This part carries four power units above an inverter inside a demolition robot. Coordinates are in mm from the turret's axis (x forward, y left) and the deck's top. The inverter, centred at (15, 228), is 310 long with its ears, 200 wide and 90 high; its leads leave both ends 55 up, between y = 162 and 283. The units above take M5 screws: charger at x = -138 and 98, y = 240 and 310; motor controller at (-138, 168) and (38, 168); converter at (59, 160) and (165, 160); contactor at (114, 275) and (170, 275). Together they weigh 5.1 kg and stand up to 70 high. The deck has M5 threads at x = -175 and 205, y = 137 and 313. A wall stands at y = 70, the cover at y = 348, and another box hangs 230 above the deck. A lug for the cover, 33 high, is welded to the deck at x = -207 to -177, y = 338 to 348. The charger has a metal case and runs on 220 V; the deck is earthed. Expect hammer vibration and warm air. 50 a year.

A bridge over the inverter uses the same floor twice. One strip of 3 mm DC01, laser-cut and bent four times, forms feet, legs and shelf without a weld.

The shelf's top is 112 mm up, which leaves 19 mm of air over the inverter. The legs stand 13.5 mm clear of its ears. The strip is 226 mm wide, so all ten unit screws land on it, and its 32 mm feet reach the deck's threads. With a plain corner, the rear foot would lie flush against the cover's lug on its left, with no gap for the lug's weld. A notch in that corner, 20 mm along x and 10 mm along y, keeps the foot 10 mm from the lug.

Each leg has a window 156 x 64 mm. The inverter's leads pass straight out through it, and so does cooling air. Its 12 mm corners don't blunt the cut edge, which bare could chafe the 48 V and 220 V leads when the hammer shakes them: in both windows, rubber edge trim for 3 mm sheet covers it all round.

Nobody can hold a nut under the shelf once the inverter is in, so the ten holes are 6.4 mm, for pressed-in M5 clinch nuts. The rack is powder-coated. With plain screws the coat could insulate it, and the charger's metal case on it, from the earthed deck, so that a loose mains wire could make both live. Toothed lock washers go under the heads of the four foot screws and the charger's four screws, and bite through to bare metal; these screws go in without thread lock, into threads that are plugged while rack and deck are painted. The clinch nuts are pressed in before the coat, so that they too touch bare steel.

The part in CadQuery (millimetres):

```python
"""Electrics rack. x and y start at the turret's axis, z at the ground: the deck's top is z = 356."""

import cadquery as cq

CLEAR = {3: 3.4, 4: 4.5, 5: 5.5, 6: 6.6, 8: 9, 10: 11, 12: 13.5, 16: 17.5}
SIDES = (-1, 1)  # right, left


def corners(x, y, at=(0, 0)):
    return [(at[0] + i * x, at[1] + j * y) for i in SIDES for j in SIDES]


DECK_Z, DECK_T = 348, 8
DECK_TOP = DECK_Z + DECK_T
CLINCH_HOLES = {4: 5.4, 5: 6.4}
RACK_X, RACK_Y, RACK_H, RACK_T, RACK_FOOT = (-155, 185), (112, 338), 112, 3, 32
LUG_NOTCH = (20, 10)  # in the rear foot's left corner, along x and y: it clears the cover's lug and its weld
RACK_SCREWS = [(x, y) for x in (RACK_X[0] - 20, RACK_X[1] + 20) for y in (RACK_Y[0] + 25, RACK_Y[1] - 25)]


def ear_screws(size, at=(0, 0), count=2):
    """Where the screws of a cased unit stand: on ears at both ends."""
    return corners(size[0] / 2 + 8, size[1] / 2 - 20, at) if count == 4 else [(at[0] + side * (size[0] / 2 + 8), at[1]) for side in SIDES]


RACK_Z = DECK_TOP + RACK_H
RACK_UNITS = {"charger": ((-20, 275), (220, 110, 70), 4), "drive": ((-50, 168), (160, 90, 55), 2), "converter": ((112, 160), (90, 70, 35), 2), "contactor": ((142, 275), (40, 60, 70), 2)}

(x0, x1), half = RACK_X, RACK_T / 2
r = 3  # inside radius of the bends
R = r + RACK_T

rack = (
    cq.Workplane("XZ", origin=(0, RACK_Y[0], 0))
    # upper side of the sheet
    .moveTo(x0 - RACK_FOOT, DECK_TOP + RACK_T)
    .lineTo(x0 - half - r, DECK_TOP + RACK_T)
    .tangentArcPoint((r, r))
    .lineTo(x0 - half, RACK_Z - R)
    .tangentArcPoint((R, R))
    .lineTo(x1 + half - R, RACK_Z)
    .tangentArcPoint((R, -R))
    .lineTo(x1 + half, DECK_TOP + RACK_T + r)
    .tangentArcPoint((r, -r))
    .lineTo(x1 + RACK_FOOT, DECK_TOP + RACK_T)
    # lower side, back to the start
    .lineTo(x1 + RACK_FOOT, DECK_TOP)
    .lineTo(x1 - half + R, DECK_TOP)
    .tangentArcPoint((-R, R))
    .lineTo(x1 - half, RACK_Z - RACK_T - r)
    .tangentArcPoint((-r, r))
    .lineTo(x0 + half + r, RACK_Z - RACK_T)
    .tangentArcPoint((-r, -r))
    .lineTo(x0 + half, DECK_TOP + R)
    .tangentArcPoint((-R, -R))
    .lineTo(x0 - RACK_FOOT, DECK_TOP)
    .close()
    .extrude(RACK_Y[0] - RACK_Y[1])
)

rack = (
    rack.faces(">Z")
    .workplane(origin=(0, 0, 0))
    .pushPoints(RACK_SCREWS)
    .hole(CLEAR[5])  # toothed lock washers under these screws' heads earth the rack
    .pushPoints([p for at, size, count in RACK_UNITS.values() for p in ear_screws(size, at, count)])
    .hole(CLINCH_HOLES[5], RACK_T + 1)
)

window = (
    cq.Workplane("YZ")
    .center(sum(RACK_Y) / 2, (DECK_TOP + RACK_Z) / 2)
    .rect(RACK_Y[1] - RACK_Y[0] - 2 * 35, RACK_H - 2 * 24)
    .extrude(x1 - x0, both=True)
    .edges("|X")
    .fillet(12)
)
rack = rack.cut(window)  # rubber edge trim covers the cut edges

notch = cq.Workplane(origin=(x0 - RACK_FOOT, RACK_Y[1], DECK_TOP + half)).box(2 * LUG_NOTCH[0], 2 * LUG_NOTCH[1], 2 * RACK_T)
result = rack.cut(notch)
```
